- A rolling robot backs up to its dock and charges through two of these, at 5 V and up to 0.8 A.
- Datum: the wheel axis, with z to the rear and y up; x is counted from the pad's own middle.
- Dock pin: sprung, 0.2 N, rounded tip, level with the wheel axis. It may be 4 mm off to either side.
- The body pitches about the wheel axis while docked, from 3 degrees nose up to 15 nose down, and contact must hold.
- The shell gives a recess whose floor is a cylinder of 47.3 mm radius about the wheel axis.
- The second pad's middle is 14 mm away; keep 3 mm of air between them.
- Inside, a crimped receptacle for a 2.8 x 0.5 mm blade lies along z at y = 5.4. Its mouth is at z = 44.6 and its locking dimple at z = 39.3.
- Indoor air, wet noses. 60,000 a year.

Since the body turns about the wheel axis, a face curved about that axis keeps the same distance from the pin at every pitch. The arc runs from 5 degrees above the axis to 17 below, 2 degrees beyond the range at each end. It is 10 mm wide, so the pin may stray 5 mm to either side, and 4 mm of air remains between the two pads.

The receptacle settles the thickness at 0.5 mm, which also brings the face to 47.8 mm radius. Pad and blade are then one stamping: past the top of the arc the strip narrows to 2.8 mm, bends inward on a 0.5 mm inside radius and ends at z = 37.5. A 1.3 mm hole takes the dimple. Nothing needs soldering.

Brass bends and conducts well. At only 0.2 N a tarnished face would not conduct reliably, so it is gold-plated over nickel.

CAD program (FreeCAD, mm):

```python
"""Charging pad."""

import math
import FreeCAD as App
import Part
from FreeCAD import Vector

CONTACT_W = 10
CONTACT_T = 0.5
CONTACT_R = 47.8
CONTACT_ARC = (5, -17)
BLADE_W, BLADE_END, BLADE_NECK, BLADE_BEND = 2.8, 37.5, 0.6, 0.5  # a pad's 2.8 x 0.5 quick-connect blade (DIN 46244)
DETENT_D, DETENT_Z = 1.3, BLADE_END + 1.8  # the blade's hole, which the receptacle's sprung dimple drops into


def polar(r, degrees):
    return r * math.cos(math.radians(degrees)), r * math.sin(math.radians(degrees))


def outline(points):
    """A closed face through points; a pair of points is an arc through the first to the second."""
    edges = []
    here = points[0]
    for point in (*points[1:], points[0]):
        if isinstance(point, tuple):
            edges.append(Part.Arc(here, *point).toShape())
            here = point[1]
        else:
            edges.append(Part.LineSegment(here, point).toShape())
            here = point
    return Part.Face(Part.Wire(edges))


BEND_AT = Vector(0, *polar(CONTACT_R - CONTACT_T - BLADE_BEND, CONTACT_ARC[0])[::-1]) + Vector(0, *polar(BLADE_NECK, -CONTACT_ARC[0]))
BLADE_Y = BEND_AT.y + BLADE_BEND + CONTACT_T / 2


def make_charging_pad():
    """The dock's pin meets it up to 5 mm to either side, and at any pitch from 3 degrees nose up to 15 nose down."""
    top, foot = CONTACT_ARC

    def face(depth):
        """Foot, middle and top of the arc, then start, middle and end of the bend, and the blade's end."""
        arc = [Vector(0, *polar(CONTACT_R - depth, angle)[::-1]) for angle in (foot, (foot + top) / 2, top)]
        bend = [BEND_AT + Vector(0, *polar(BLADE_BEND + CONTACT_T - depth, angle)) for angle in (90 - top, 45 - top / 2, 0)]
        return [*arc, *bend, Vector(0, bend[-1].y, BLADE_END)]

    def strip(points, width):
        """The outline extruded to a width centred on x = 0."""
        return outline(points).translated(Vector(-width / 2, 0, 0)).extrude(Vector(width, 0, 0))

    o, i = face(0), face(CONTACT_T)
    pad = strip([o[0], (o[1], o[2]), i[2], (i[1], i[0])], CONTACT_W)
    blade = strip([o[2], o[3], (o[4], o[5]), o[6], i[6], i[5], (i[4], i[3]), i[2]], BLADE_W)
    detent = Part.makeCylinder(DETENT_D / 2, 2 * CONTACT_T, Vector(0, BLADE_Y - CONTACT_T, DETENT_Z), Vector(0, 1, 0))
    return pad.fuse(blade).removeSplitter().cut(detent)


result = make_charging_pad()
Part.show(result)
```
